This piece joins the motor, battery box and four frame straws of a small walking toy. Datum: the motor shaft's axis at mid-width; x to the rear, y across, z up; mm.

- Gearbox above: x −11.3 to 26.3, 18.8 wide, underside at z −11.25. Its nose has 5 mm radii, its long edges 0.5 mm chamfers.
- Motor behind the gearbox, its axis at z 0: 22 in diameter to x 37, then 20.2 to x 50.
- Battery box below: 68 × 33, centred at x 22.5, back at z −15.25. It rises 0.5 mm during fitting.
- A separate saddle, x 5 to 28.5, clasps both. Its sides are 24.7 apart here. This piece must press gearbox and box apart with a few newtons, to stop rattle.
- Straws, 5.5 bore, at z −12.65: front ends at x −13, y ±7; rear ends at x 59, y ±9. About 22 N along a straw when a foot is caught in mid-swing, more near the ends of the swing.
- The box must stay put lengthwise, and sideways under 20 N.
- No screws or glue. Storage at 50 °C. 150 a year.

Pegs, a spring and locating stops in one piece, 150 times a year, suit filament printing. PETG holds a spring load at 50 °C better than PLA.

It is an open frame, 4.5 mm thick, printed on its top face. The barbed pegs have a flat flush with that face, so layers run along them and along the spring. The spring and the two stops beside the box start 2.5 mm above the bed, and need support there. The pegs' hold on a straw at 22 N is to be tested.

The gearbox's chamfers rest on two 45° ledges. The front rim and a cross rib hold it lengthwise without play.

The spring is a tongue, 14.4 × 2 mm, with its pad 17.8 mm from the root, drawn 0.8 mm into the box. A rigid root would give about 8 N and 8 × 17.8 / 9.6 = 15 MPa; the real root yields, so I expect nearer 4.5 N, to be tested. The 1.5 mm of air above the tongue lets the box rise during fitting.

Four stops below the roots of the straw pegs leave the box 0.3 mm at each end. Two at x 50 leave 0.15 mm at each side; their hold at 20 N is to be tested.

The part in build123d (millimetres):

```python
"""Tray. An open frame between motor and battery box, with a peg for each frame straw."""

import math
from build123d import *

STRAW_D = 6
STRAW_WALL = 0.25
STRAW_BORE = STRAW_D - 2 * STRAW_WALL
PEG_D = STRAW_BORE + 0.1  # it stretches the straw's cut end 1.8%
BARB_D = STRAW_BORE + 0.25  # 4.5% at a crest only, half of where PP yields; a peg 0.15 small still grips a bore 0.05 large
PEG_FLAT = 2.4  # from the axis to the flat that a peg is printed on
FLAT_GAIN = 0.05  # such a peg is this much thicker, to have the girth of a round one (17.6 and 18.0 in a bore of 17.3)
BARB_H = 0.25  # of its square back, behind which the straw closes in
BARB_LAND = 0.4  # one bead, so that the crest prints to size
BARB_RAMP = 1
BARB_RELIEF = 0.8
FIRST_BARB = 3.5  # from the straw's end
PEG_L = 10  # to the lead-in at its tip
RING_W = 4
LEAD_IN = 0.3
PRINT_SLIP = 0.3
RIB_D = STRAW_D - 0.3  # sets the size of a peg's tip
TIP_D = RIB_D - 2 * STRAW_WALL  # 5.2, so that a peg's tip enters the bore easily
GEARBOX_NOSE = -11.3
GEARBOX_TAIL = 26.3
GEARBOX_W = 18.8
GEARBOX_H = 22.5
GEARBOX_R = 5
MOTOR_EDGE = 0.5
TRAY_FRONT = -11.2
TRAY_REAR = 58.5
TRAY_W = 24.4
TRAY_T = 4.5
TRAY_SEAT = 1  # depth of the gearbox's seat
TRAY_RIM = 1.6
TRAY_REAR_WALL = 6
TRAY_RIB_X = 43
TRAY_NOTCH = 9  # in the cross ribs, clear of the motor
TRAY_NOTCH_H = 1.75
LEDGE_W = 1.5
TONGUE_W = 14.4  # a leaf spring under the gearbox: it holds the gearbox up to the saddle's roof and the box down on the saddle's catches
TONGUE_T = 2
TONGUE_PRELOAD = 0.8  # its pad is drawn so far into the box, and presses with about 4.5 N at 8 MPa
PAD_X = 11
PAD_L = 3
BOX_GAP = 0.5  # between tray and box: the travel that lets the catches snap under
BOX_STOP_H = 3.5
SIDE_STOP_X = 50  # beside the box's switch, which slides sideways
SIDE_STOP_L = 6
SIDE_STOP_T = 2
TRAY_HOLE_D = 2
TRAY_HOLE_Y = 10
FRONT_FRAME_Y = 7
REAR_FRAME_Y = 9
FRONT_FRAME_GAP = 1.8  # from the tray to the straw's end
REAR_FRAME_GAP = 0.5
TRAY_TOP = -GEARBOX_H / 2 + TRAY_SEAT
TRAY_BOTTOM = TRAY_TOP - TRAY_T
FRAME_Z = TRAY_TOP - PEG_FLAT
SEAT_FRONT = GEARBOX_NOSE + GEARBOX_R - math.sqrt(GEARBOX_R**2 - (GEARBOX_R - TRAY_SEAT) ** 2)  # the rim touches the round nose
TONGUE_TOP = TRAY_BOTTOM + TONGUE_T
TONGUE_ROOT = SEAT_FRONT + TRAY_TOP - TONGUE_TOP
BOX_L = 68
BOX_W = 33
BOX_X = 22.5
BOX_TOP = TRAY_BOTTOM - BOX_GAP
SIDES = {"near": -1, "far": 1}


def round_peg(length, first_barb=None, gain=0):
    """A peg along z, from the straw's end at z = 0, with a barb at its tip and, if first_barb is given, another there."""
    shank, crest, tip = (PEG_D + gain) / 2, (BARB_D + gain) / 2, TIP_D / 2
    root = crest - BARB_H
    last_barb = length - BARB_RAMP - BARB_LAND
    backs = [first_barb, last_barb] if first_barb else [last_barb]
    outline = [(0, 0), (shank, 0), (shank, backs[0] - BARB_RELIEF)]
    for z in backs:
        outline += [(root, z), (crest, z), (crest, z + BARB_LAND), (tip if z == last_barb else root, z + BARB_LAND + BARB_RAMP)]
    with BuildPart() as peg:
        with BuildSketch(Plane.XZ):
            Polygon(*outline, (tip - LEAD_IN, length + LEAD_IN), (0, length + LEAD_IN), align=None)
        revolve(axis=Axis.Z)
    return peg.part


def flat_peg(neck):
    """A neck along x with a peg beyond it, flat underneath so that it lies on the printer's bed."""
    barbed = round_peg(PEG_L, FIRST_BARB, FLAT_GAIN)
    with BuildPart() as peg:
        with Locations((neck, 0, 0)):
            add(barbed, rotation=(0, 90, 0))
        split(bisect_by=Plane.XY.offset(-PEG_FLAT), keep=Keep.TOP)
        with Locations((0, 0, -PEG_FLAT)):
            Box(neck, STRAW_D, RING_W, align=(Align.MIN, Align.CENTER, Align.MIN))
    return peg.part


seat_front, seat_rear = SEAT_FRONT, GEARBOX_TAIL  # no play: the rim wedges the gearbox's nose, and its tail meets the cross rib
bay_front, bay_rear = seat_rear + TRAY_RIM, TRAY_REAR - TRAY_REAR_WALL
left = (Align.MIN, Align.CENTER)
front_peg, rear_peg = flat_peg(FRONT_FRAME_GAP), flat_peg(REAR_FRAME_GAP)
front_stop, rear_stop = BOX_X - BOX_L / 2 - PRINT_SLIP, BOX_X + BOX_L / 2 + PRINT_SLIP
with BuildPart() as tray:
    with BuildSketch(Plane.XY.offset(TRAY_BOTTOM)):
        with Locations((TRAY_FRONT, 0)):
            Rectangle(TRAY_REAR - TRAY_FRONT, TRAY_W, align=left)
        with Locations((seat_front, 0)):  # the gearbox's seat
            Rectangle(seat_rear - seat_front, GEARBOX_W + 2 * PRINT_SLIP, align=left, mode=Mode.SUBTRACT)
        with Locations((bay_front, 0)):  # the bay under the motor
            Rectangle(bay_rear - bay_front, TRAY_W - 2 * TRAY_RIM, align=left, mode=Mode.SUBTRACT)
        with Locations((TRAY_RIB_X, 0)):
            Rectangle(TRAY_RIM, TRAY_W)
        with Locations((TRAY_REAR - TRAY_REAR_WALL / 2, 0)):
            with GridLocations(0, 2 * TRAY_HOLE_Y, 1, 2):
                Circle(TRAY_HOLE_D / 2, mode=Mode.SUBTRACT)
    extrude(amount=TRAY_T)
    with BuildSketch(Plane.YZ.offset(seat_front)):  # two ledges at 45 degrees, for the gearbox's chamfered edges
        wall, ledge = GEARBOX_W / 2 + PRINT_SLIP, -GEARBOX_H / 2 + MOTOR_EDGE + PRINT_SLIP
        Polygon((wall, ledge), (wall - LEDGE_W, ledge - LEDGE_W), (wall - LEDGE_W, TRAY_BOTTOM), (wall, TRAY_BOTTOM), align=None)
        mirror(about=Plane.YZ)
    extrude(amount=seat_rear - seat_front)
    with BuildSketch(Plane.XZ):  # the tongue with its pad
        tip, pad = PAD_X + PAD_L / 2, BOX_TOP - TONGUE_PRELOAD
        Polygon(
            (seat_front, TRAY_BOTTOM), (PAD_X - PAD_L / 2, TRAY_BOTTOM), (PAD_X - PAD_L / 6, pad), (PAD_X + PAD_L / 6, pad),
            (tip, TRAY_BOTTOM), (tip, TONGUE_TOP), (TONGUE_ROOT, TONGUE_TOP), (seat_front, TRAY_TOP), align=None,
        )
    extrude(amount=TONGUE_W / 2, both=True)
    with BuildSketch(Plane.XZ):  # its root runs from rail to rail
        Polygon((seat_front, TRAY_BOTTOM), (TONGUE_ROOT, TRAY_BOTTOM), (TONGUE_ROOT, TONGUE_TOP), (seat_front, TRAY_TOP), align=None)
    extrude(amount=TRAY_W / 2, both=True)
    with BuildSketch(Plane.XY.offset(TRAY_TOP)):
        with Locations((seat_rear, 0)):
            Rectangle(bay_rear - seat_rear, TRAY_NOTCH, align=left)
    extrude(amount=-TRAY_NOTCH_H, mode=Mode.SUBTRACT)
    for side in SIDES.values():
        with Locations((TRAY_FRONT, side * FRONT_FRAME_Y, FRAME_Z)):
            add(front_peg, rotation=(0, 180, 0))
        with Locations((TRAY_REAR, side * REAR_FRAME_Y, FRAME_Z)):
            add(rear_peg, rotation=(180, 0, 0))
    with BuildSketch(Plane.XY.offset(FRAME_Z)):  # four stops that hold the battery box lengthwise
        for y, x0, x1 in ((FRONT_FRAME_Y, TRAY_FRONT - FRONT_FRAME_GAP, front_stop), (REAR_FRAME_Y, rear_stop, TRAY_REAR + REAR_FRAME_GAP)):
            with Locations((x0, y), (x0, -y)):
                Rectangle(x1 - x0, STRAW_D, align=left)
    extrude(amount=TRAY_BOTTOM - BOX_STOP_H - FRAME_Z)
    with BuildSketch(Plane.YZ.offset(SIDE_STOP_X)):  # two that hold it sideways
        inner, top, end = (BOX_W + PRINT_SLIP) / 2, TRAY_BOTTOM + SIDE_STOP_T, TRAY_BOTTOM - BOX_STOP_H
        Polygon(
            (TRAY_W / 2, top), (TRAY_W / 2, TRAY_BOTTOM), (inner, TRAY_BOTTOM), (inner, end + 2 * LEAD_IN),
            (inner + 2 * LEAD_IN, end), (inner + SIDE_STOP_T, end), (inner + SIDE_STOP_T, top), align=None,
        )
        mirror(about=Plane.YZ)
    extrude(amount=SIDE_STOP_L / 2, both=True)

result = tray.part
```
